Three varistors in each pole of a surge protector share one earth terminal, and this part joins them to it. Seen from the front, with x from the housing's midline and heights from midway between two locating walls 8.4 mm apart, three copper tabs are soldered to its front from 3.5 mm below to 4 mm above, at x = -15.5 to -9.8, -5.1 to 0.6 and 5.3 to 11 mm; ledges lie 2.28 mm behind the tabs, side walls stand 31.6 mm apart, the lower wall stands only within 2.2 mm of the midline, and the terminal's M5 screw is at x = -9 mm, 10 mm below, in a cage 8.6 mm wide inside that runs from 4.5 to 15.5 mm below. It carries 25 kA impulses (10/350 µs, 156,250 A²s), takes 2500 N from the screw, which clamps the wire behind it, and passes a 135 N downward wire pull to the walls, in boards at up to 40 °C; 80,000 are needed a year.

Tabs, ledges and terminal all allow one flat piece, so this is a copper blank without bends, stamped in one stroke. Tin plating helps the soldering and the clamped contact.

- **Spine.** It is 31.3 x 8.2 mm, which carries all three tabs and sits between the locating walls with 0.2 mm of play. It ends 0.4 mm above the cage. The 2.28 mm thickness fills the space between tabs and ledges.
- **Tongue.** At 8 mm wide it enters the cage with 0.3 mm on each side. It runs 4.5 mm past the screw's axis, so the screw bears on full metal.
- **Impulse.** The tongue's section is 8 x 2.28 = 18.2 mm². 156,250 / 18.2² gives 470 A²s/mm⁴, and copper warms 1 K for about 200, so it gains some 2 K.
- **Wire pull.** 135 N at 9 - 2.2 = 6.8 mm from the lower wall's end bends the spine with 918 Nmm. Over 2.28 x 8.2² / 6 = 25.6 mm³ that is 36 MPa, which copper bears.

The part in CadQuery (millimetres):

```python
"""Earth collector."""

import cadquery as cq

ROOM_W = 31.3
TERMINAL_X = 9
BAR_T = 2.28
BAR_R = 1
SPINE_H = 8.2
TONGUE_W = 8
TONGUE_TIP = 14.5


def bar_outline(tongues, way):
    """A flat spine across the three branches, with a tongue into each cage."""
    end, edge, half = ROOM_W / 2, SPINE_H / 2, TONGUE_W / 2
    teeth = [corner for x in tongues for corner in ((x + half, edge), (x + half, TONGUE_TIP), (x - half, TONGUE_TIP), (x - half, edge))]
    return [(x, way * z) for x, z in [(-end, edge), (-end, -edge), (end, -edge), (end, edge), *teeth]]


outline = bar_outline((-TERMINAL_X,), -1)

result = (
    cq.Workplane("XZ")
    .polyline(outline)
    .close()
    .extrude(-BAR_T)
    .edges("|Y")
    .fillet(BAR_R)
)
```
